Design the finger handle that unlatches a pluggable module and then pulls it out with 30 N. It turns on a 2 mm pin; all positions are from the pin's axis with the handle upright and shut. Two lugs carry the pin, 2.85 to 5.25 mm either side of centre and 1.8 high above the axis, and the pin's head and 4 mm clip sit 11.8 apart.

Swinging 85 degrees forward, it must push a slider's tail 2.3 mm rearward against 12 N. The tail is 4.9 wide, its face 0.65 ahead of the axis and 1.1 to 1.9 below. Radial faces on the lugs, 123 degrees forward of upright and 1.8 to 2.3 from the axis, stop it open; blocks 1.9 behind the axis, 3.5 to 5.5 either side of centre, stop it shut. Barbed prongs on these blocks, 9.65 to 10.7 up and 4.5 to 5.5 either side, with crests 11.5 apart and 0.5 behind the axis, should hold it shut until a finger gives at most 10 N. A cable plug needs a way through, 12.1 wide from 2.75 to 9.65 up, and 6.5 wide above that for its tab; from 1.5 ahead of the axis forward, its taller rear needs the full 12.1 there too. Overall width is 14.0 at most. We need 100,000 a year.

The plug's passage leaves under 1 mm a side, so the arms are 0.775 thick and must also spring over the prongs. That asks for hard steel: 420 stainless, metal injection moulded, hardened to 44 HRC and painted. Nubs inside the arms stand 11.26 apart, so each arm moves 0.12. With a rigid crossbar that would be 3 x 200,000 x 0.775 x 0.12 / (2 x 6.95²) = 580 MPa, too much for soft steel; the real crossbar bends too and lowers it, but hard steel is safe either way. The 12 degree flanks should free at about 6 N, to be tested.

A crossbar below the plug joins the arms, and its front lip lands on the lugs' stop faces. The top stays open for the tab, with a grip on each arm. The cam hooks round the pin at a throw of 1.7, symmetric about its lowest point: 2 x 1.7 x sin 42.5° = 2.3 mm. The hubs are thinned to 0.5 by recesses that hide the pin's head and clip within 13.65.

The part in FreeCAD (millimetres):

```python
"""Bail. Open at the top, where the plug's tab passes.

The origin is on the pin's axis; NOSE_TOP, JACK_Z, STOP_Z and PIVOT_Z count from the module's underside, 0.65 above it."""

import FreeCAD as App
import Part
from FreeCAD import Vector
from math import cos, radians, sin, tan

WIDTH = 13.65
EDGE_R = 0.12
PLAY = 0.05
GAP = 0.1
NOSE_TOP = 11
JACK_W = 12.1
JACK_Z = (2.1, 9)
STOP_Z = (JACK_Z[1], 10.05)
PIVOT_Z = -0.65
HUB_R = 1.95
RECESS_R = 2.15
BAIL_BACK, ARM_FRONT, GRIP_LOW = 1.9, (-1.5, -0.4), 9.5
PIN_HOLE = 2.1
LUG_Y = (2.85, 5.25)
ARM_Y, HUB_Y, CLIP_Y, GRIP_Y, GRIP_FRONT = JACK_W / 2, LUG_Y[1] + GAP, 5.85, 3.3, -1.5
BAR_Z, LIP_ANGLE = (HUB_R, 2.7), 38  # the crossbar, and its radial stop face ahead of the upright
SWING, CAM_THROW, CAM_R, CAM_W, HOOK_R = 85, 1.7, 0.5, 4.4, (1.15, HUB_R)
CAM_X, CAM_Z = -CAM_THROW * sin(radians(SWING / 2)), -CAM_THROW * cos(radians(SWING / 2))
PRONG_Y = (4.5, 5.5)
PRONG_BARB = (0.5, 5.75)
DETENT, DETENT_SLOPE = 0.12, tan(radians(12))  # each arm springs aside by DETENT with 9 N; 6 N at the grips opens it
NUB_X = PRONG_BARB[0] + (DETENT + 0.025) / DETENT_SLOPE  # with room for paint and plating


def block(x, width, z):
    """A box between two x and two z, centred on y."""
    return Part.makeBox(x[1] - x[0], width, z[1] - z[0], Vector(x[0], -width / 2, z[0]))


def prism(points, y):
    """A prism over a profile of (x, z) points, from -y to y."""
    profile = Part.makePolygon([Vector(px, -y, pz) for px, pz in points + points[:1]])
    return Part.Face(profile).extrude(Vector(0, 2 * y, 0))


def disc(radius, y, x=0, z=0):
    """A cylinder along y, from -y to y."""
    return Part.makeCylinder(radius, 2 * y, Vector(x, -y, z), Vector(0, 1, 0))


top, roof = NOSE_TOP - PIVOT_Z, JACK_Z[1] - PIVOT_Z
side = prism([(0, 0), (BAIL_BACK, 0), (BAIL_BACK, top), (-HUB_R, top), (-HUB_R, GRIP_LOW), (ARM_FRONT[1], GRIP_LOW),
              (ARM_FRONT[0], 1.2)], WIDTH / 2)
grip_edges = [
    e for e in side.Edges
    if abs(e.tangentAt(e.FirstParameter).y) > 0.99 and e.CenterOfMass.z > GRIP_LOW - PLAY
]
side = side.makeFillet(EDGE_R, grip_edges)
bail = side.fuse(disc(HUB_R, WIDTH / 2))

# Room for the plug, its tab, its taller rear and the lugs leaves two arms and a crossbar
bail = bail.cut(block((-HUB_R, HUB_R), 2 * ARM_Y, (BAR_Z[1], roof)))
bail = bail.cut(block((-HUB_R, HUB_R), 2 * GRIP_Y, (roof, top)))
bail = bail.cut(block((-HUB_R, GRIP_FRONT), 2 * ARM_Y, (roof, top)))
lug_room = prism([(-HUB_R, -HUB_R), (HUB_R, -HUB_R), (HUB_R, BAR_Z[0]), (0, BAR_Z[0]), (0, 0),
                  (-HUB_R, HUB_R / tan(radians(LIP_ANGLE)))], HUB_Y)
bail = bail.cut(lug_room).cut(disc(BAR_Z[0], HUB_Y))

# a way for the prong under each grip, past the nub
inner, nub = PRONG_Y[0] - 3 * GAP, PRONG_BARB[1] - DETENT
prong_points = [(GRIP_FRONT, inner), (BAIL_BACK, inner), (BAIL_BACK, nub + (BAIL_BACK - NUB_X) * DETENT_SLOPE), (NUB_X, nub),
                (NUB_X - (ARM_Y - nub) / DETENT_SLOPE, ARM_Y), (GRIP_FRONT, ARM_Y), (GRIP_FRONT, inner)]
prong_profile = Part.makePolygon([Vector(x, y, roof) for x, y in prong_points])
prong_way = Part.Face(prong_profile).extrude(Vector(0, 0, STOP_Z[1] - STOP_Z[0] + 0.15))
bail = bail.cut(prong_way).cut(prong_way.mirror(Vector(0, 0, 0), Vector(0, 1, 0)))

# cam hooked round the pin
hook_sector = prism([(0, 0), (0, top), (-top, top), (3 * CAM_X, 3 * CAM_Z)], CAM_W / 2)
hook = disc(HOOK_R[1], CAM_W / 2).cut(disc(HOOK_R[0], CAM_W / 2)).common(hook_sector)
cam = hook.fuse(disc(CAM_R, CAM_W / 2, CAM_X, CAM_Z))
bail = bail.fuse(cam)

# seats of clip and pin head
seat = Part.makeCylinder(RECESS_R, 1, Vector(0, CLIP_Y, 0), Vector(0, 1, 0))
bail = bail.cut(seat).cut(seat.mirror(Vector(0, 0, 0), Vector(0, 1, 0)))
bail = bail.cut(disc(PIN_HOLE / 2, WIDTH / 2))

result = bail.removeSplitter()
Part.show(result)
```
